This is the fastest drum of a pipette's counter: one turn per microlitre, ten digits, a finer scale, and a click every 0.1 µL. Heights are in mm from its underside. Counted anticlockwise from +X, seen from above, the window is at 270°, the carry pinion at 90°, the finger's nose at 180° and the driving gear at 66°.

- Axle: fixed, Ø4, ends at 5.5. A Ø2 push rod slides on through the drum.
- Carry pinion: eight leaves, module 0.65, on a Ø1.5 pin 9.1 from the centre, up to 1.8; only every second leaf above 0.7. Once a turn it moves by two leaves; otherwise it stays locked.
- Fixed plate: 10.1 to 12.5, bore Ø8.12, with a sprung finger whose nose has a radius of 0.7.
- Driving gear: 28 teeth, module 0.35, 7.35 from the centre, 13.0 to 14.7. The drum turns twice as fast.
- Drive tube: bore Ø4.1, 15.1 to 19.5, turns on this drum at a fifth of its speed.
- Frame arms: 8.4 from the centre.

Dry running, steam at 121 °C, 50,000 a year.

Five jobs are stacked on one axis, so they stay in line without any joint between them. PVDF slides dry on the steel axle and in the plate, and takes the steam.

At the bottom, two teeth and a notched rim of 6.93 mm radius move the pinion once a turn and lock it for the rest. The drum above is 16 mm across and ends at 9.8 mm, 0.3 below the plate. It has ten printed digits and 50 fine marks, 0.02 µL apart. Ten equal strokes would not tell one tenth from another and would leave up to 0.9 µL unread. So the digits 0 to 9, 2.5 mm high, are printed in white on the black wall between 2 and 5 mm, with 0 at 270° and the rest following clockwise from above. PVDF hardly holds ink, so the wall is plasma-treated first; how well the print lasts through repeated steaming is still to be tested. The drum is hollow round a spindle, with an outer wall of about 1.4 mm.

The 8 mm spindle turns in the plate with 0.06 mm all round. Ten notches in it, 0.5 mm deep and 120° wide, let the finger's nose climb out either way.

Next come 14 teeth, half the driver's 28, and a 4 mm journal for the drive tube. The bore steps from 4.08 mm on the axle to 2.22 mm round the push rod, which leaves the journal a wall of 0.85 mm.

The part in CadQuery (millimetres):

```python
"""Tenths drum."""

import math
import cadquery as cq

DRAFT = 0.6
LEAN = math.tan(math.radians(DRAFT))
SHELF = 26
PLATE_T = 1.5
PUSH_D = 2
DRUM_R, RING_PITCH, DRUM_L, DIGITS, FINE_TICKS = 8, 6, 9.8, 10, 50
MODULE = 0.65
RING_TEETH = 20
LAYER = 1
LOCK_R = 6.93
AXLE_D = 4
AXLE_L = 25
END_FLOAT = 0.3
JOURNAL_D = 4
JOURNAL_L = 4.2
FINE_MODULE = 0.35
DRUM_TEETH = 14
GEAR_T = 2.4
GEAR_W = 2.3
LAY_ANGLE = 66
STAR_R = 4
NOTCH = 0.5
COUNTER_Z = SHELF + PLATE_T
DRUM_Z = COUNTER_Z + 3 * RING_PITCH
GEAR_Z = DRUM_Z + DRUM_L + END_FLOAT
TUBE_Z = GEAR_Z + GEAR_T + GEAR_W + END_FLOAT


def turned(*points):
    """Revolves (radius, height) points about the Z axis."""
    return cq.Workplane("XZ").polyline(points).close().revolve(360, (0, 0, 0), (0, 1, 0))


def gear(teeth, phase, height, kept=None, module=MODULE, addendum=0.9, thinned=0.1):
    """An involute gear, with all its teeth or only those that are kept."""
    pitch = module * teeth / 2
    base, root, tip = pitch * math.cos(math.radians(20)), pitch - 1.2 * module, pitch + addendum * module
    involute = lambda r: math.tan(a := math.acos(min(base / r, 1))) - a
    half = lambda r: (math.pi / 2 - thinned / module) / teeth + involute(pitch) - involute(r)
    point = lambda r, side: (r * math.cos(half(r)), side * r * math.sin(half(r)))
    tooth = (
        cq.Workplane("XY")
        .moveTo(*point(root - 0.2, -1))
        .lineTo(*point(base, -1))
        .threePointArc(point((base + tip) / 2, -1), point(tip, -1))
        .lineTo(*point(tip, 1))
        .threePointArc(point((base + tip) / 2, 1), point(base, 1))
        .lineTo(*point(root - 0.2, 1))
        .close()
        .extrude(height)
    )
    wheel = cq.Workplane("XY").circle(root).extrude(height)
    for k in kept or range(teeth):
        wheel = wheel.union(tooth.rotate((0, 0, 0), (0, 0, 1), phase + 360 * k / teeth))
    return wheel


def ticks(count, bottom, top, width):
    return (
        cq.Workplane("XY", origin=(0, 0, bottom))
        .polarArray(DRUM_R, -90, 360, count)
        .rect(0.5, width)
        .extrude(top - bottom)
    )


def carry_layers():
    """Two carry teeth under a locking rim, whose notch is their gap. They end at the rim's radius, so they pass where it does."""
    step = 360 / RING_TEETH
    carry = gear(RING_TEETH, 90 + step / 2, 2 * LAYER, (0, 1)).intersect(
        cq.Workplane("XY").circle(LOCK_R).extrude(2 * LAYER)
    )
    half_gap = DRUM_R * math.tan(math.radians(step / 2))
    gap = (
        cq.Workplane("XY", origin=(0, 0, LAYER))
        .polyline([(0, 0), (half_gap, DRUM_R), (-half_gap, DRUM_R)])
        .close()
        .extrude(LAYER)
        .rotate((0, 0, 0), (0, 0, 1), step)
    )
    rim = cq.Workplane("XY", origin=(0, 0, LAYER)).circle(LOCK_R).extrude(LAYER).cut(gap)
    return carry.union(rim)


# From below: carry teeth, locking rim, the drum, a notch for each digit, its gear, and the drive tube's journal
star, teeth = DRUM_L + GEAR_T, TUBE_Z - END_FLOAT - DRUM_Z
top, seat = teeth + JOURNAL_L, SHELF + AXLE_L + 0.5 - DRUM_Z
journal, bore, guide = JOURNAL_D / 2, AXLE_D / 2 + 0.04, PUSH_D / 2 + 0.11

body = turned(
    (0, 2 * LAYER), (DRUM_R - 0.05, 2 * LAYER), (DRUM_R, RING_PITCH), (DRUM_R - 0.05, DRUM_L), (6.65, DRUM_L), (6.5, 3), (STAR_R + 0.1, 3),
    (STAR_R, DRUM_L), (STAR_R, star), (journal + 0.02, star), (journal - 0.04, top - 0.2), (journal - 0.2, top), (0, top),
)

# Each 120 degree notch is the inner corner of a hexagon
hexagon_r = 1.2
notches = (
    cq.Workplane("XY", origin=(0, 0, DRUM_L))
    .polarArray(STAR_R - NOTCH + hexagon_r, 0, 360, DIGITS)
    .polygon(6, 2 * hexagon_r)
    .extrude(GEAR_T)
)

fine_gear = gear(
    DRUM_TEETH, LAY_ANGLE, teeth - star, module=FINE_MODULE, addendum=1, thinned=0.045
).translate((0, 0, star))

axle_bore = turned(
    (0, 0), (bore + LEAN * seat, 0), (bore, seat), (bore - 0.1, star - 1.5), (guide + 0.08, star - 1), (guide, top), (0, top)
)

# The digits are printed between 2 and 5, with 0 at 270 degrees and the rest clockwise from above; only the fine scale is cut
result = (
    carry_layers()
    .union(body)
    .cut(notches)
    .union(fine_gear)
    .cut(axle_bore)

    .cut(ticks(FINE_TICKS, DRUM_L - 2, DRUM_L, 0.3))
)
```
